Four of these carry a loading table that a robot picks from. The table's steel top lies directly on the legs, with its underside 1,224 mm above the floor.

Rails of 50 mm square tube butt on two neighbouring sides of each leg, at centre heights of 300 and 1,199 mm. A small anchor tab joins it at the floor. If the robot sets its load down on a corner, one leg takes 1.8 kN. People lean on the table as well: count 300 N sideways at the top of a single leg. Indoors, dusty, 80 legs a year.

Weight hardly matters here; the sideways push does. I use 50 x 50 x 3 square tube in S235, as wide as the rails, so that the welded corners are flush.

The 1.8 kN on about 540 mm² is only 3.3 MPa. The push, taken as if the leg stood alone, gives 300 x 1.224 = 367 N m. On a section modulus of about 7,800 mm³ that is 47 MPa, and the two rings of rails share it with the other legs.

The leg is 1,224 mm long and sawn square, so the top rests on all four ends. The upper rails then finish level with it and support the top's edges. No holes are needed, and the leg is painted after welding.

CAD program (build123d, mm):

```python
"""Table leg."""

import math
from collections import namedtuple
from build123d import *

UP = (0, 0, 1)


def lathe_body(profile, at=(0, 0, 0), way=UP):
    """The solid that an (r, z) outline sweeps about z."""
    face = Face(Wire.make_polygon([(r, 0, z) for r, z in profile]))
    return Solid.revolve(face, 360, Axis.Z).moved(Plane(at, z_dir=way).location)


def bore(at, out, d, depth, lead=0, above=0):
    """A hole whose mouth is at `at` and looks toward `out`."""
    mouth = [(d / 2, -lead), (d / 2 + lead, 0)] if lead else [(d / 2, 0)]
    return lathe_body([(0, -depth), (d / 2, -depth), *mouth, *([(d / 2 + lead, above)] if above else []), (0, above)], at, out)


def corners(x0, x1, y0, y1, r):
    return [(x0 + r, y0 + r, r), (x1 - r, y0 + r, r), (x1 - r, y1 - r, r), (x0 + r, y1 - r, r)]


def cut(*tools):
    add(list(tools), mode=Mode.SUBTRACT)


Plate = namedtuple("Plate", "thick outline holes threads windows", defaults=((), (), ()))  # holes and threads: (x, y, d)


def centred(length, width, r=6):
    return corners(-length / 2, length / 2, -width / 2, width / 2, r)


Tube = namedtuple("Tube", "w h wall length mitre holes", defaults=(0, ()))  # holes: (place, way out, diameter, depth, tapped)
TABLE_SIZE = (1170, 976)
TABLE_HIGH = 1230
TABLE_LEAF = Plate(6, centred(TABLE_SIZE[0] / 2 - 4, TABLE_SIZE[1]))
TABLE_LEG = Tube(50, 50, 3, TABLE_HIGH - TABLE_LEAF.thick)


def corner_radius(sizes):
    return 2 * sizes.wall


sizes = TABLE_LEG

over = sizes.w * bool(sizes.mitre)
with BuildPart() as part:
    with BuildSketch(Plane.XY.offset(-over)):
        RectangleRounded(sizes.w, sizes.h, corner_radius(sizes))
        RectangleRounded(sizes.w - 2 * sizes.wall, sizes.h - 2 * sizes.wall, corner_radius(sizes) - sizes.wall, mode=Mode.SUBTRACT)
    extrude(amount=sizes.length + 2 * over)
    if sizes.mitre:
        lean = math.tan(math.radians(sizes.mitre))
        split(bisect_by=Plane((0, 0, 0), z_dir=(-lean, 0, 1)))
        split(bisect_by=Plane((0, 0, sizes.length), z_dir=(-lean, 0, -1)))
    if sizes.holes:
        cut(*[bore(at, out, d, depth + 0.5, 0, 1) for at, out, d, depth, _ in sizes.holes])

result = part.part
```
